Lid wanted for a motor controller on a drone arm, under the rotor's downwash. It must shed about 90 W on a 40 °C day and keep spray out. Heights are above the arm's axis; x runs toward the motor from the housing's middle.

The housing's rim is 164 x 72 mm, R8, at 45.2 mm, and carries a 1 mm silicone gasket. Bosses for 2.9 x 13 tapping screws at (±74, ±28) stand up to 46 mm; the lid rests on them, which squeezes the gasket to 0.8. The board's top is at 53.6 mm. Three live M5 screw heads, 9.5 mm wide, stand 2.75 mm above it at y 0 and x -8, 15 and 38. Its heat comes out in two fields, 66 x 13 mm, centred at (15, ±13), through 1.5 mm pads of 5 W/m·K that want squeezing to 1.2. Capacitors with a soft pad on top fill 42 x 58 mm round x -43.5, up to 68.5 mm. The motor leads leave the +x end through a 22 mm hole centred at 46 mm, in a rubber sleeve that stands out 14 mm. Make 80,000 a year.

The lid is the heat sink, so it is aluminium, and at 80,000 a year die-cast A380 gives fins, bosses and pedestals in one shot. It is powder-coated against the chemicals, but the pedestals' faces must be masked: 0.07 mm of powder at 0.25 W/m·K would add 0.00007 / (0.25 × 0.00172) = 0.16 K/W, another 15 K at 90 W.

Two pedestals reach down from the roof to 54.8 mm, which leaves 1.2 mm for the pads. Between them the roof's inside, at 58 mm, clears the live screw heads by 1.65 mm. Together the pads drop 0.0012 / (5 × 0.00172) = 0.14 K/W, about 13 K at 90 W. Above them stand eleven fins, 6 mm apart and 10.5 mm clear of the roof, which add some 150 cm² in the downwash. They taper by 3° a side to leave the die.

The roof is 2.5 mm thick at 60.5 mm and rises to 71 only over the capacitors and the end beside them. A hood runs 17 mm past the end wall and covers the rubber sleeve. The screw seats are sunk to 5 mm above the housing's bosses, so 13 mm screws bite 8 mm.

The part in build123d (millimetres):

```python
"""ESC case. Finned over the transistors, whose heat it takes by two pedestals, and raised over the capacitors."""

import math
from build123d import *

ESC_L = 164
ESC_W = 72
ESC_SEAM = 46
ESC_ROOF = 58
ESC_TOP = 71
THERMAL_PAD, THERMAL_PAD_T, THERMAL_PADS = (66, 13), 1.5, [(15, -13), (15, 13)]
CAN_BAY_X = -43.5
CAN_BAY_L = 53
PHASE_PORT = 22
ESC_LID_SCREWS = [(x, y) for x in (-74, 74) for y in (-28, 28)]
ESC_BOARD_Z = 52
BOARD_T = 1.6
CUT = Mode.SUBTRACT


def tan(angle):
    return math.tan(math.radians(angle))


def rect(width, height, radius=0, at=((0, 0),)):
    with BuildSketch() as flat:
        with Locations(*at):
            RectangleRounded(width, height, radius) if radius else Rectangle(width, height)
    return flat.sketch


def disc(diameter, at=((0, 0),)):
    with BuildSketch() as flat:
        with Locations(*at):
            Circle(diameter / 2)
    return flat.sketch


def pad(sketch, start, end, draft=0, on=Plane.XY, mode=Mode.ADD):
    """Extrudes a sketch between two heights over a plane; draft narrows it on the way."""
    with BuildPart() as prism:
        extrude(sketch, amount=abs(end - start), taper=draft)
    solid = prism.part if end > start else prism.part.mirror(Plane.XY)
    add(on.location * Pos(0, 0, start) * solid, mode=mode)


def pocket(sketch, start, end, draft=0, on=Plane.XY):
    pad(sketch, start, end, draft, on, CUT)


def phase_port():
    pocket(disc(PHASE_PORT, [(0, ESC_SEAM)]), ESC_L / 2 - 6, ESC_L, on=Plane.YZ)


ESC_SEAT = ESC_BOARD_Z + BOARD_T + 0.8 * THERMAL_PAD_T

bay, lean = [(CAN_BAY_X, 0)], 2 * (ESC_ROOF - ESC_SEAM) * tan(4)
with BuildPart() as case:
    pad(rect(46, 36, 4, [(ESC_L / 2 - 6, 0)]), ESC_SEAM, ESC_TOP - 4, 4)  # hood over the phase leads
    pocket(rect(14, 30, 2, [(ESC_L / 2 + 7, 0)]), ESC_SEAM, ESC_TOP - 6.5, 4)
    pad(rect(ESC_L, ESC_W, 8), ESC_SEAM, ESC_ROOF + 2.5, 4)
    pad(rect(CAN_BAY_L, ESC_W - lean - 0.2, 4, bay), ESC_ROOF, ESC_TOP, 4)
    pad(rect(16, 32, 4, [(-72, 0)]), ESC_ROOF + 2, ESC_TOP, 4)
    pocket(rect(ESC_L - 5, ESC_W - 5, 5.5), ESC_SEAM, ESC_ROOF, 4)
    pocket(rect(20, 28, 2, [(ESC_L / 2 - 15, 0)]), ESC_ROOF, ESC_TOP - 6.5, 4)
    pocket(rect(CAN_BAY_L - 5, ESC_W - lean - 5.2, 2, bay), ESC_ROOF, ESC_TOP - 2.5, 4)
    pocket(rect(16, 27, 2, [(-69.5, 0)]), ESC_ROOF, ESC_TOP - 2.5, 4)
    pad(disc(13.4, ESC_LID_SCREWS), ESC_ROOF + 1, ESC_SEAM, 3)
    pad(rect(2.8, 64, 0, [(x, 0) for x in range(-12, 49, 6)]), ESC_ROOF + 2, ESC_TOP, 3)  # fins
    pad(rect(THERMAL_PAD[0] + 1, THERMAL_PAD[1] + 1, 3, THERMAL_PADS), ESC_ROOF, ESC_SEAT, 6)
    pocket(disc(7.4, ESC_LID_SCREWS), ESC_ROOF + 2.5, ESC_SEAM + 5, 3.5)
    pocket(disc(4, ESC_LID_SCREWS), ESC_SEAM + 5, ESC_SEAM, 4.5)
    phase_port()

result = case.part
```
